- Lower jaw of a clamp that holds a leg brace on a plain pedal.
- Datum: the pedal's axis; x toward the heel, z up.
- Pedal: 46 wide in x and 20.4 high, polypropylene with edge walls 2.5 thick; the jaw bears on its underside at z = -10.2, between lugs that stand 2 high and 30.6 apart across the jaw's width.
- Upper jaw: underside at z = 10.2, 30 wide, as stiff as this one; its toe end is at x = -53.
- Spacers: 20 x 20 blocks, hollow with 2 mm walls, between the jaws, centred on x = ±33.3, each round an M5 stud that hangs from the upper jaw.
- The nuts draw the jaws together by 0.4 in all, until they seat on the spacers. The grip must then stay, without crushing the pedal.
- Fitted from below by a carer with a spanner.
- Indoors, wiped; 4,000 needed each year.

The plate has to be a spring as well as a jaw. The pedal is 0.4 higher than the spacers, so each jaw is meant to bend by about 0.2 when the nuts are tight. Between the pedal's edge and the stud there are 10.3 mm. For a strip of 30 x 4 in aluminium this takes 700 to 800 N at each stud, with roughly 100 MPa in the plate. The alloy stays elastic, but the pedal's plastic creeps: its edge walls carry about 10 MPa, and each 0.1 mm that they give way costs a quarter of the grip. Count on about half of it in the long run, some 350 to 400 N at each stud.

The spacers as drawn don't keep a strong hand from squeezing the pedal further. The bent jaws slope, so they meet each spacer at its outer edge first, when the stud pulls only about 400 N and each jaw has bent by 0.1 there; about half of any further pull still goes into the pedal. Before the plate is made, the spacers must become solid, with top and bottom sloping off by 0.3 mm from the stud's middle to both the inner and the outer edge, so that a carer can't fit them the wrong way round. Then the jaws seat at the stud, at the 700 to 800 N above, and the spacers take the rest.

5052-H32 is cut by laser and bent once. The plate runs from x = -53 to 46, which leaves about 10 mm of metal outside the rear stud's hole. The holes are 5.5, so the plate slips over both studs easily.

The toe end is turned up with an inside radius of 5 and stops 1 mm below the upper jaw. That is too little: once the jaws seat at the studs, their slope brings the two toe ends, 20 mm further out, about 1.2 mm closer together, and the turned-up end would take part of the clamping force. It must be made 1 mm shorter. The heel end's corners are rounded to 6 for the hands that fit it.

The part in FreeCAD (millimetres):

```python
"""Clamp plate."""

import math
import FreeCAD as App
import Part
from FreeCAD import Vector

SIDES = (1, -1)

PEDAL_W = 46
PEDAL_H = 20.4
SPINE_W = 30
SPINE_T = 4
SPINE_END_R = 6
CLAMP_BLOCK, CLAMP_TOE, CLAMP_HEEL, CLAMP_R, CLAMP_PLAY = 20, -53, 46, 5, 0.3
CLAMP_X = (PEDAL_W + CLAMP_BLOCK) / 2 + CLAMP_PLAY
CLAMP_HOLE = 5.5


def strip(thickness, width):
    """The bent strip: down from the toe, round the bend and along to the heel."""
    y = -width / 2
    top = PEDAL_H / 2 - 1
    inner = -PEDAL_H / 2
    outer = inner - thickness
    outer_r = CLAMP_R + thickness
    centre = Vector(CLAMP_TOE + outer_r, y, inner + CLAMP_R)
    diagonal = Vector(-math.sqrt(0.5), 0, -math.sqrt(0.5))

    a = Vector(CLAMP_TOE, y, top)
    b = Vector(CLAMP_TOE, y, centre.z)
    c = Vector(centre.x, y, outer)
    d = Vector(CLAMP_HEEL, y, outer)
    e = Vector(CLAMP_HEEL, y, inner)
    f = Vector(centre.x, y, inner)
    g = Vector(CLAMP_TOE + thickness, y, centre.z)
    h = Vector(CLAMP_TOE + thickness, y, top)
    profile = Part.Wire([
        Part.LineSegment(a, b).toShape(),
        Part.Arc(b, centre + diagonal * outer_r, c).toShape(),
        Part.LineSegment(c, d).toShape(),
        Part.LineSegment(d, e).toShape(),
        Part.LineSegment(e, f).toShape(),
        Part.Arc(f, centre + diagonal * CLAMP_R, g).toShape(),
        Part.LineSegment(g, h).toShape(),
        Part.LineSegment(h, a).toShape(),
    ])
    return Part.Face(profile).extrude(Vector(0, width, 0))


plate = strip(SPINE_T, SPINE_W)
heel_corners = [
    e for e in plate.Edges
    if e.BoundBox.XMin > CLAMP_HEEL - 0.01 and e.BoundBox.ZLength > SPINE_T / 2
]
plate = plate.makeFillet(SPINE_END_R, heel_corners)
for s in SIDES:
    base = Vector(s * CLAMP_X, 0, -PEDAL_H / 2 - SPINE_T - 1)
    plate = plate.cut(Part.makeCylinder(CLAMP_HOLE / 2, SPINE_T + 2, base))

result = plate
Part.show(result)
```
